- Job: the half of a 250 mm floating ball that holds a camera at its pole, looking out. One piece, no mould. All depths run from the ball's centre.
- Camera: body 29.5 mm square with 2 mm corners, 13 mm deep. Its lens barrel, 15.5 mm across, stands 14.2 mm out of the front.
- Behind the camera, a support presses on its back at a depth of 93 mm with 10 N. The edges of the support's shoulders follow a sphere of 105 mm radius, from 21.1 mm off the axis outwards.
- When the ball is opened, the support drags on the camera with about 15 N. The camera must stay in this half, yet come out by hand, unmarked.
- A clear disc, 30 mm across and 1 mm thick, covers the lens. It may touch neither lens nor flat ground.
- The lens sees 120 degrees, through an opening 8 mm across at its tip.
- Fresh water, and stones at up to 1 m/s. The other half is taped on, rim to rim.

With its back at 93 mm, the camera's front face lands at 106 and its lens tip at 120.2. Those two depths settle the pole.

The half is turned from light polystyrene foam, which floats and cushions. A square seat is then milled to 106. At 29 mm it squeezes the body by 0.25 mm a side, which I estimate at 17 N of friction, just over the support's drag; that needs a test. A bare 105 mm cavity would leave walls only 2 mm high at the middle of each side, lead-in included, so a 42 mm flat at 102.9 gives it 2.5 mm of straight wall and a short 30 degree lead-in.

The lens passes through a 16 mm hole. Outside, a 30.5 mm seat with its floor at 121 keeps the disc 0.8 mm off the lens. The disc's face lies at 122, 2 mm under the seat's rim at 124.07. That rim is 71 degrees off the axis from the lens opening, clear of the picture.

CAD program (build123d, mm):

```python
"""Camera shell."""

import math
from build123d import *

BALL_R = 125
WALL = 20
CAVITY_R = BALL_R - WALL
RIM_EDGE_R = 1
FLOOR_D = 27  # the flat at the other half's pole, not used in this one
CAMERA_FLOOR_D = 42  # the camera half's flat is wider, and gives the camera's seat its walls
FLOOR_DEPTH, CAMERA_FLOOR_DEPTH = (math.sqrt(CAVITY_R**2 - (d / 2) ** 2) for d in (FLOOR_D, CAMERA_FLOOR_D))
SEAT_W, SEAT_DEPTH, SEAT_GRIP = 29, 106, 2.5  # a square seat clocks the camera, and squeezes its case with 17 N of friction
SEAT_LEAD_IN = 30  # degrees
LENS_HOLE_D = 16  # leaves the focusing barrel free
WINDOW_SEAT_D, WINDOW_SEAT_DEPTH = 30.5, 121
CAMERA_H = 13
CAMERA_CORNER_R = 2
DOWN = (Align.CENTER, Align.CENTER, Align.MAX)


def hemisphere(floor_d, floor_depth):
    with BuildPart() as shell:
        with BuildSketch(Plane.XZ) as section:
            with BuildLine():
                RadiusArc((0, -BALL_R), (BALL_R, 0), -BALL_R)
                Line((BALL_R, 0), (CAVITY_R, 0))
                RadiusArc((CAVITY_R, 0), (floor_d / 2, -floor_depth), CAVITY_R)
                Polyline((floor_d / 2, -floor_depth), (0, -floor_depth), (0, -BALL_R))
            make_face()
            fillet(section.vertices().group_by(Axis.Y)[-1], RIM_EDGE_R)
        revolve(axis=Axis.Z)
    return shell.part


def camera_seat():
    with BuildSketch() as outline:
        RectangleRounded(SEAT_W, SEAT_W, CAMERA_CORNER_R)
    return outline.sketch


with BuildPart() as shell:
    add(hemisphere(CAMERA_FLOOR_D, CAMERA_FLOOR_DEPTH))
    with BuildSketch(Plane.XY.offset(-SEAT_DEPTH)):
        add(camera_seat())
    extrude(amount=WALL, mode=Mode.SUBTRACT)
    with BuildSketch(Plane.XY.offset(SEAT_GRIP - SEAT_DEPTH)):
        add(camera_seat())
    extrude(amount=CAMERA_H, taper=-SEAT_LEAD_IN, mode=Mode.SUBTRACT)
    with Locations((0, 0, -CAVITY_R)):
        Cylinder(LENS_HOLE_D / 2, WALL, align=DOWN, mode=Mode.SUBTRACT)
    with Locations((0, 0, -WINDOW_SEAT_DEPTH)):
        Cylinder(WINDOW_SEAT_D / 2, WALL, align=DOWN, mode=Mode.SUBTRACT)

result = shell.part
```
